Under the hub of a small quadcopter, this part closes the clamp on four motor arms and carries four upright posts. From the hub's centre, with the front toward −y, M3 clamp screws enter from below at (±5.6, ±7.0) and (±18, ±24) mm, and headless M3 screws reach it from above at (±15.25, ±15.25). The headless ones come out from below, and a longer screw can take the place of each. The posts, 6 mm in diameter, stand at (±12.7, −40.6) and (±6, 39.6), each held by an M3 x 8 screw in a thread 7 mm deep. A camera tilts between the front two, above the plate. Each arm presses down with 59 N at its inner screw, and each post with 5.5 N. A rubber pad of 30 x 48 mm is glued below the centre, a 20 mm battery strap runs round the sides, and cables need tying down. The yearly need is 3,000.

The plate has to be stiff, light and flat, so it is routed from 2.5 mm carbon fibre and epoxy sheet, filed as phenolic laminate. That thickness leaves 5.5 mm of each post screw in its thread.

The outline follows the load: four lobes under the outer clamp screws, and four ears for the posts. A front ear's neck is about 11 mm wide. With 5.5 N acting 4 mm away it sees about 2 MPa, and even the full 17.4 mm from post to clamp screw would give only 8 MPa. Between the lobes the sides draw in to 33 mm, which still supports the 30 mm pad and gives the strap its place.

Outer edges are broken by 0.3 mm on both faces, since strap and wires touch them. The headless screws' holes are chamfered on both faces: on the upper, as the plate is lowered over those screws with the hub upside down, and on the lower, where a longer screw may enter. Three slots take cable ties.

The part in CadQuery (millimetres):

```python
"""Bottom plate."""

import math
import cadquery as cq

BOTTOM_T = 2.5
ARM_ANGLE = 38.5  # from the length axis
BOARD_PITCH = 30.5  # 30.5 x 30.5 flight controller pattern, M3
INNER_REACH = 9
INNER = (INNER_REACH * math.sin(math.radians(ARM_ANGLE)), INNER_REACH * math.cos(math.radians(ARM_ANGLE)))
OUTER = (18, 24)
BOARD = (BOARD_PITCH / 2, BOARD_PITCH / 2)
FRONT = (12.7, -40.6)
REAR = (6, 39.6)
CORNERS = [(1, 1), (-1, 1), (-1, -1), (1, -1)]
INNER_HOLES, OUTER_HOLES, BOARD_HOLES = ([(i * x, j * y) for i, j in CORNERS] for x, y in (INNER, OUTER, BOARD))
CLAMP_HOLES = INNER_HOLES + OUTER_HOLES
STANDOFF_HOLES = [(side * x, y) for x, y in (FRONT, REAR) for side in (1, -1)]
CLEARANCE_D = 3.2
LEAD_IN = 0.3  # chamfer where a screw enters
MOUTH_D = CLEARANCE_D + 2 * LEAD_IN
EDGE_BREAK = 0.3
BOTTOM_HALF = [(3.4, -37.6, -4), (*FRONT, 4.4),  # camera notch and front ear
               (24.6, -35.4, -6), (21.3, -25, 4.3),  # front lobe
               (26.6, -8, -10), (26.6, 8, -10),  # waist
               (21.1, 25.2, 4.5), (17.5, 37, -7.3),  # rear lobe
               (*REAR, 4), (0, 42, -2)]  # rear ear and the notch beside it
FRONT_SLOT_X, FRONT_SLOT_Y, FRONT_SLOT_L, FRONT_SLOT_W = 6, -29, 6, 2
REAR_SLOT_Y, REAR_SLOT_L, REAR_SLOT_W = 29.8, 7.6, 3


def tangent(first, second):
    """Start and end of the line that runs from one circle to the next."""
    (x1, y1, r1), (x2, y2, r2) = first, second
    dx, dy = x2 - x1, y2 - y1
    way = math.atan2(dy, dx) - math.asin((r2 - r1) / math.hypot(dx, dy))
    right = (math.sin(way), -math.cos(way))
    return (x1 + r1 * right[0], y1 + r1 * right[1]), (x2 + r2 * right[0], y2 + r2 * right[1])


def outline(circles):
    """The closed outline of tangent arcs and lines."""
    runs = [tangent(circles[k - 1], circle) for k, circle in enumerate(circles)]
    sketch = cq.Workplane("XY").moveTo(*runs[0][0])
    for (_, end), following in zip(runs, runs[1:] + runs[:1]):
        sketch = sketch.lineTo(*end).tangentArcPoint(following[0], relative=False)
    return sketch.close()


def from_half(half):
    return outline(half + [(-x, y, r) for x, y, r in reversed(half[:-1])])


UNDERSIDE = cq.Plane(origin=(0, 0, 0), xDir=(-1, 0, 0), normal=(0, 0, -1))  # x runs backwards, y as on top

plate = from_half(BOTTOM_HALF).extrude(BOTTOM_T).faces("|Z").edges().chamfer(EDGE_BREAK)

plate = (
    plate.copyWorkplane(cq.Workplane("XY"))
    .pushPoints([(FRONT_SLOT_X, FRONT_SLOT_Y), (-FRONT_SLOT_X, FRONT_SLOT_Y)])
    .slot2D(FRONT_SLOT_L, FRONT_SLOT_W, 90)
    .cutBlind(BOTTOM_T)
    .copyWorkplane(cq.Workplane("XY"))
    .pushPoints([(0, REAR_SLOT_Y)])
    .slot2D(REAR_SLOT_L, REAR_SLOT_W, 90)
    .cutBlind(BOTTOM_T)
)

plate = (
    plate.copyWorkplane(cq.Workplane(UNDERSIDE))
    .pushPoints(CLAMP_HOLES + STANDOFF_HOLES + BOARD_HOLES)
    .cskHole(CLEARANCE_D, MOUTH_D, 90)
    .copyWorkplane(cq.Workplane("XY", origin=(0, 0, BOTTOM_T)))
    .pushPoints(BOARD_HOLES)
    .cskHole(CLEARANCE_D, MOUTH_D, 90)
)

result = plate
```
